This part turns a lead screw's rotation into the 3 mm stroke of a small aluminium stage that feeds an optical fibre. The screw is stainless, M3 × 0.5. The stage has a reamed through bore of 6.00 mm in a wall 5 mm thick, on the screw's axis, and the part must end flush with both faces of that wall. It goes in from one side only.

A spring loads the thread in one direction with 2.0 to 2.7 N, so backlash does not matter, but smooth running does. If the stage is driven against its end stop, the stalled motor can press with about 100 N. Nobody will oil it in the field. 4,000 a year, two per machine.

Brass runs well on stainless steel without much oil, while a thread cut straight into the aluminium stage could gall. So the stage gets a small brass bush, turned from bar, drilled and tapped M3 × 0.5 in one chucking. That keeps thread and outside on one axis.

It is 5 mm long, flush with the wall, which gives ten turns of thread; the 2.7 N working load is nothing to them. The outside is 5.96 mm, leaving 0.02 all round in the 6.00 bore for a film of adhesive. A 0.3 chamfer on one end leads it in.

The stall load decides whether glue is enough. The bonded area is about π × 6 × 4.7 = 89 mm², so 100 N makes 1.1 MPa, well within what a retaining adhesive holds. No flange or pin is needed.

The part in CadQuery (millimetres):

```python
"""Feed nut."""

import cadquery as cq

NUT = 5
NUT_D = 6

NUT_PROFILE = [(1.5, 0), (NUT_D / 2 - 0.02, 0), (NUT_D / 2 - 0.02, NUT - 0.3), (NUT_D / 2 - 0.3, NUT), (1.5, NUT)]

# (radius, z) points about z
nut = cq.Workplane("XZ").polyline(NUT_PROFILE).close().revolve(360, (0, 0, 0), (0, 1, 0))

result = nut
```
